The rear panel of a robot's base is a 3 mm ABS skin, bowed to a 1,000 mm radius, and it needs backing. Two supports stand on the steel chassis plate, square to the skin, 5.6° either side of its middle. Design the support.

Measure heights from the plate's top and depths inward from the skin's outer face. The skin's inner face is 3 mm deep from 36 mm height upward; below that it slopes in, to 5.7 mm at the plate. The plate has 4.5 mm holes at depths of 32 and 54 mm. The panel has 4 mm holes at heights of 48 and 102 mm, and must come off from outside. A lid closes the space at 177 mm. A battery 160 mm wide slides out between the two supports, which may reach 70 mm deep.

If the robot backs hard into its dock, each support takes 150 N at 74 mm height. Indoor use; 600 a year.

Everything the support does lies in one plane, so a flat plate standing on edge is enough. I rout it from 10 mm ABS sheet, as a laser would char the edges and drive poisonous fumes out of the ABS. That thickness gives the edges room for 2.7 mm pilot holes, 15 mm deep, for 3.5 mm tapping screws: two up through the chassis and two in through the panel.

The outer edge follows the skin with 0.05 mm to spare, including the slope below 36 mm, so a push goes straight into the rib. The rib is 114 mm high, which leaves 12 mm above the upper panel screw. Its foot is 58 mm long.

The dock's push gives 150 × 74 = 11 N m at the foot. If the outer screw alone holds that, 32 mm from the heel, it pulls with about 350 N. A 22 mm screw through the 10 mm plate stands 12 mm in the rib, but its point takes about 3 mm of that. Over the 9 mm of full thread the pull makes 350 / (π × 3.5 × 9) = 3.5 MPa in the ABS. At its inner end the rib still clears the battery by about 6 mm.

The model, in build123d:

```python
"""Rear rib, lying on its side: x runs outward, with the skin's outer face at 236; y is height above the floor, with the chassis plate's top at 76."""

import math
from build123d import *

BASE_FRONT = 236
BASE_LEVELS = ((18, 15), (26, 9), (52, 4.5), (112, 0), (222, 0))  # height, and how far the skin lies in from the plan
KICK_TOP = 112
PANEL_T = 3
CHASSIS_Z = 66
CHASSIS_T = 10
SLOT_Z = 176
TRAY_T = 2
RIB_T = 10
RIB_FOOT = 172
RIB_SCREWS = (182, 204)
REAR_RIB_TOP = 190
REAR_SCREWS_Z = (124, 178)
PILOT_HOLE, PILOT_DEPTH = 2.7, 15  # for a tapping screw 3.5
CHASSIS_TOP = CHASSIS_Z + CHASSIS_T


def facing(at, way):
    """A place at a point, with its z along way."""
    return Plane(at, z_dir=way).location


def half_section(*corners):
    """A turned piece's half section from (diameter, z) corners; a third number chamfers that corner."""
    points = [Vector(c[0] / 2, c[1]) for c in corners]
    outline = []
    for k, (corner, p) in enumerate(zip(corners, points)):
        beside = (points[k - 1], points[(k + 1) % len(points)])
        outline += [p + (q - p).normalized() * corner[2] for q in beside] if len(corner) > 2 else [p]
    with BuildSketch(Plane.XZ) as section:
        with BuildLine():
            Polyline(*outline, close=True)
        make_face()
    return section.sketch


def turned(*corners):
    with BuildPart() as part:
        revolve(half_section(*corners), Axis.Z)
    return part.part


def drill_point(d):
    return d / 2 / math.tan(math.radians(59))


RIB_TOP = SLOT_Z - TRAY_T
RIB_EDGE = BASE_FRONT - PANEL_T - 0.05
RIB_PILOTS = [facing((at, z, RIB_T / 2), (0, way, 0)) for at in RIB_SCREWS for z, way in ((CHASSIS_TOP, -1), (RIB_TOP, 1))]
REAR_RIB_PILOTS = RIB_PILOTS[::2] + [facing((RIB_EDGE, z, RIB_T / 2), (1, 0, 0)) for z in REAR_SCREWS_Z]


def pilot_holes(places):
    """Drilled holes for tapping screws in the piece in hand."""
    with Locations(*places):
        add(turned((0, 0), (PILOT_HOLE, 0), (PILOT_HOLE, -PILOT_DEPTH), (0, -PILOT_DEPTH - drill_point(PILOT_HOLE))), mode=Mode.SUBTRACT)


def rib_slope(edge, z):
    """A rib's edge at a height where the skin slopes in."""
    (z0, inset), (z1, _) = BASE_LEVELS[2:4]
    return edge - inset * (z1 - z) / (z1 - z0), z


foot = RIB_FOOT
skin = BASE_FRONT
upper = [(0, REAR_RIB_TOP)]
pilots = REAR_RIB_PILOTS
room = 0

edge = skin - PANEL_T - 0.05
step_out = [(edge - room, KICK_TOP + 1), (edge, KICK_TOP + 1)] if room else []
with BuildPart() as part:
    with BuildSketch():
        Polygon((foot, CHASSIS_TOP), rib_slope(edge - room, CHASSIS_TOP), (edge - room, KICK_TOP), *step_out, *[(edge - back, z) for back, z in upper], (foot, upper[-1][1]), align=None)
    extrude(amount=RIB_T)
    pilot_holes(pilots)

result = part.part
```
